- Shields a hip servo of a walking robot and the leads above it. It stays with the trunk while the leg turns below.
- Datum: the hip's vertical axis and a level fixed to the trunk, 66 mm below the deck's top; x outward from the trunk, z up.
- Seat: a deck at z 66, with M2 screws at x −30.5, y ±13.5 that also hold the servo; heads 4 mm across, driven from above.
- The trunk's wall stands just behind x −36.8. Two leads come out of it at y 0, z 78, and run outward between the screws.
- The leg's upper arm and its pivot turn up to 70° each way and reach up to z 75.4. A lead bows above them.
- The upright thigh's inner face passes 26.5 mm from the axis. The thigh can lean 3° inward, which brings it to 24.6 mm at the height of the roof's edge; there it is two plates 32 mm apart, with a servo set back between them.
- Knocks and dust, no steady load. 60 a year.

The hood can only stand on the two rear screws, because everything forward of them turns. It is a roof that reaches out from two feet, printed in PETG on those feet with supports under the wings. A light fill is enough, as it carries nothing.

The feet are 6.4 mm wide and stand 20.2 mm apart, which leaves the way for both leads. The roof's underside is at z 83, so 7.6 mm remain over the pivot for the lead that bows there.

The front corners lie 26.2 mm from the axis, just inside the upright thigh's path. When the thigh leans in, they pass between its plates, whose inner edges stay 29.3 mm from the axis. Behind the corners the roof widens to 55.3 mm, where the thigh does not come.

Each screw clamps 3 mm of foot. Above it a slot 4.4 mm wide runs up through the roof and out to the side, so a driver reaches the head from straight above. The outside is cut in flat facets.

The part in build123d (millimetres):

```python
"""Hood."""

from build123d import *

HIP_Z = 48
M2_HOLE = 2.4
M2_HEAD_ROOM = 4.4
FLANGE_Z = 16
FLANGE_ROW, FLANGE_HOLES = 13.5, (-6.5, -14.5, -22.5, -30.5)
RAIL_IN = 10.1
RAIL_OUT = 16.5
HOOD_BACK, HOOD_TIP, HOOD_HALF, HOOD_UNDER, HOOD_FOOT_END, HOOD_FOOT_T, HOOD_EDGE = -36.8, 15, 28, 83, -21, 3, 1
HOOD_APEX, HOOD_ROOT, HOOD_SHOULDER = (HOOD_BACK, 0, 102.5), (HOOD_BACK, RAIL_OUT, 89), (-19, 8, 98)
HOOD_WING, HOOD_SIDE, HOOD_CORNER, HOOD_KNEE = (-12, HOOD_HALF, 85), (8, 25, 84.5), (HOOD_TIP, 21.5, 84), (HOOD_FOOT_END, RAIL_OUT, 76)
CHASSIS_TOP = HIP_Z + FLANGE_Z
DECK_T = 2
DECK_TOP = CHASSIS_TOP + DECK_T
YAW_SCREWS = (FLANGE_HOLES[0], FLANGE_HOLES[3])
BASE = (Align.CENTER, Align.CENTER, Align.MIN)

twin = lambda p: (p[0], -p[1], p[2])
facets = [(HOOD_APEX, HOOD_SHOULDER, twin(HOOD_SHOULDER)), (HOOD_SHOULDER, HOOD_CORNER, twin(HOOD_CORNER)), (HOOD_APEX, HOOD_ROOT, HOOD_SHOULDER), (HOOD_SHOULDER, HOOD_ROOT, HOOD_WING),
          (HOOD_SHOULDER, HOOD_WING, HOOD_SIDE), (HOOD_SHOULDER, HOOD_SIDE, HOOD_CORNER), (HOOD_ROOT, HOOD_KNEE, HOOD_WING)]
facets += [(a, b, (*b[:2], 0)) for a, b in ((HOOD_WING, HOOD_SIDE), (HOOD_SIDE, HOOD_CORNER))]  # the rim, which the upright femur just clears
with BuildPart() as hood:
    with BuildSketch(Plane.XZ):
        Polygon((HOOD_BACK, HOOD_KNEE[2]), (HOOD_FOOT_END, HOOD_KNEE[2]), (HOOD_WING[0] - 1, HOOD_UNDER), (HOOD_TIP, HOOD_UNDER), (HOOD_TIP, HOOD_APEX[2] + 1), (HOOD_BACK, HOOD_APEX[2] + 1), align=None)
    extrude(amount=-HOOD_HALF)
    for a, b, c in facets:
        normal = (Vector(b) - Vector(a)).cross(Vector(c) - Vector(a))
        outward = normal if normal.dot(Vector(a) - Vector(HOOD_FOOT_END, 0, HOOD_UNDER)) > 0 else -normal
        split(bisect_by=Plane(a, z_dir=outward), keep=Keep.BOTTOM)
    with Locations((HOOD_BACK, 0, DECK_TOP)):
        Box(HOOD_FOOT_END - HOOD_BACK, RAIL_OUT, HOOD_ROOT[2] - DECK_TOP, align=(Align.MIN,) * 3)
        Box(HOOD_TIP - HOOD_BACK, 2 * RAIL_IN, HOOD_UNDER - DECK_TOP, align=(Align.MIN, Align.CENTER, Align.MIN), mode=Mode.SUBTRACT)  # way for the plugs and leads
    back = hood.faces().sort_by(Axis.X)[0].edges()
    chamfer([e for e in back if max(v.Y for v in e.vertices()) > RAIL_OUT - 0.1 and e.center().Z > DECK_TOP + 0.1], HOOD_EDGE)
    with BuildSketch(Plane.XY.offset(DECK_TOP + HOOD_FOOT_T)):  # the driver's slot
        with Locations((YAW_SCREWS[1], FLANGE_ROW + HOOD_HALF / 2)):
            SlotCenterToCenter(HOOD_HALF, M2_HEAD_ROOM, rotation=90)
    extrude(amount=HOOD_APEX[2], mode=Mode.SUBTRACT)
    with Locations((YAW_SCREWS[1], FLANGE_ROW, DECK_TOP)):
        Cylinder(M2_HOLE / 2, HOOD_FOOT_T, align=BASE, mode=Mode.SUBTRACT)
    mirror(about=Plane.XZ)

result = hood.part
```
